- Drives the rack of a vertical robot slide straight from a stepper motor.
- Rack: acetal, module 1, 20° pressure angle, 8 mm wide. Its reference line lies 7.3 mm from the pinion's axis.
- Datum along the axis: the middle of the rack.
- Motor face 27 mm to one side, with a pilot 2 mm high. Shaft 5 mm across and 24 mm long. A flat, 2 mm from its centre, covers the outer 19 mm.
- Ball bearing on the other side, from 9 to 14 mm: bore 5 mm, inner ring 6.9 mm across.
- All of it but the bearing's end turns in a bore of 18 mm.
- The motor gives 0.5 N m, and about 70 N is wanted at the rack. The motor's own bearings should see little side load.
- Runs dry, and reverses under load.
- One per robot, 500 a year.

For 70 N from 0.5 N m the pitch radius must be 7 mm, so at module 1 the pinion has 14 teeth. That few would be undercut. A profile shift of 0.3 prevents it and fills the 7.3 mm to the rack's line. The tips are then 16.6 mm across, 0.7 mm clear of the bore all round.

I turn it from stainless bar, with bore, rim and journal in one chucking so that they run true, and then hob the teeth. The hub is 12 mm across, just below the tooth roots, so the hob can run out over it.

The hub takes 21 mm of the motor's shaft in a 5.02 mm bore. Two M3 set screws, 12 mm apart, press on the flat.

A ground journal of 5.005 mm carries the end bearing against a 6.5 mm shoulder, which touches only the inner ring. The tooth force at peak is 70 / cos 20° = 75 N. The motor side sees about 75 x 11.5 / 38.5 = 22 N.

The model, in CadQuery:

```python
"""Pinion."""

from math import acos, cos, pi, radians, sin, tan
import cadquery as cq

NEMA17_SHAFT = 5
Z_BEARING_W = 5
JOURNAL_D, JOURNAL_AT, JOURNAL_NECK_D = 5.005, 9, 6.5  # ground k5
MODULE, PINION_TEETH, PINION_SHIFT, BACKLASH = 1, 14, 0.3, 0.1
PINION_W = 8
PINION_HUB_D = 12
PINION_HUB_L = 20
SET_SCREWS_AT = (7, 19)
PINION_BORE, PINION_BORE_L, PINION_DRILL, PINION_DRILL_L = NEMA17_SHAFT + 0.02, 21.5, 4.8, 22.5
PINION_D = MODULE * (PINION_TEETH + 2 + 2 * PINION_SHIFT)


def pinion_tooth():
    angle = radians(20)
    pitch_r = MODULE * PINION_TEETH / 2
    base_r, tip_r = pitch_r * cos(angle), PINION_D / 2
    half = (MODULE * (pi / 2 + 2 * PINION_SHIFT * tan(angle)) - BACKLASH) / (2 * pitch_r) + tan(angle) - angle
    flank = []
    for k in range(7):
        r = base_r + (tip_r - base_r) * (k / 6) ** 2
        roll = acos(base_r / r)
        flank.append((r * cos(half - tan(roll) + roll), r * sin(half - tan(roll) + roll)))
    other = [(x, -y) for x, y in flank]
    return (
        cq.Workplane("XY")
        .moveTo(*other[0])
        .spline(other[1:], includeCurrent=True)
        .threePointArc((tip_r, 0), flank[-1])
        .spline(flank[-2::-1], includeCurrent=True)
        .lineTo(base_r - 2, flank[0][1])
        .lineTo(base_r - 2, other[0][1])
        .close()
        .extrude(PINION_W / 2, both=True)
    )


PINION_END, JOURNAL_END = PINION_W / 2 + PINION_HUB_L, -JOURNAL_AT - Z_BEARING_W

hub, neck, journal, bore, drilled = PINION_HUB_D / 2, JOURNAL_NECK_D / 2, JOURNAL_D / 2, PINION_BORE / 2, PINION_DRILL / 2

pinion = cq.Workplane("XY").circle(PINION_D / 2 - 2.25 * MODULE).extrude(PINION_W / 2, both=True)
tooth = pinion_tooth()
for i in range(PINION_TEETH):
    pinion = pinion.union(tooth.rotate((0, 0, 0), (0, 0, 1), i * 360 / PINION_TEETH))

# hub, neck and journal
shaft = (
    cq.Workplane("XZ")
    .polyline([
        (0, PINION_END), (hub - 0.3, PINION_END), (hub, PINION_END - 0.3), (hub, 0), (neck, 0), (neck, -JOURNAL_AT), (journal, -JOURNAL_AT),
        (journal, JOURNAL_END + 0.3), (journal - 0.3, JOURNAL_END), (0, JOURNAL_END),
    ])
    .close()
    .revolve(360, (0, 0, 0), (0, 1, 0))
)

# reamed bore for the motor's shaft
shaft_bore = (
    cq.Workplane("XZ", origin=(0, 0, PINION_END))
    .polyline([
        (0, 0), (bore + 0.3, 0), (bore, -0.3), (bore, -PINION_BORE_L), (drilled, -PINION_BORE_L), (drilled, -PINION_DRILL_L),
        (0, -PINION_DRILL_L - 0.3 * PINION_DRILL),
    ])
    .close()
    .revolve(360, (0, 0, 0), (0, 1, 0))
)

# set screw threads
threads = (
    cq.Workplane("YZ", origin=(hub, 0, 0))
    .pushPoints([(0, z) for z in SET_SCREWS_AT])
    .circle(3 / 2)
    .extrude(-4.5)
)

result = pinion.union(shaft).cut(shaft_bore).cut(threads)
```
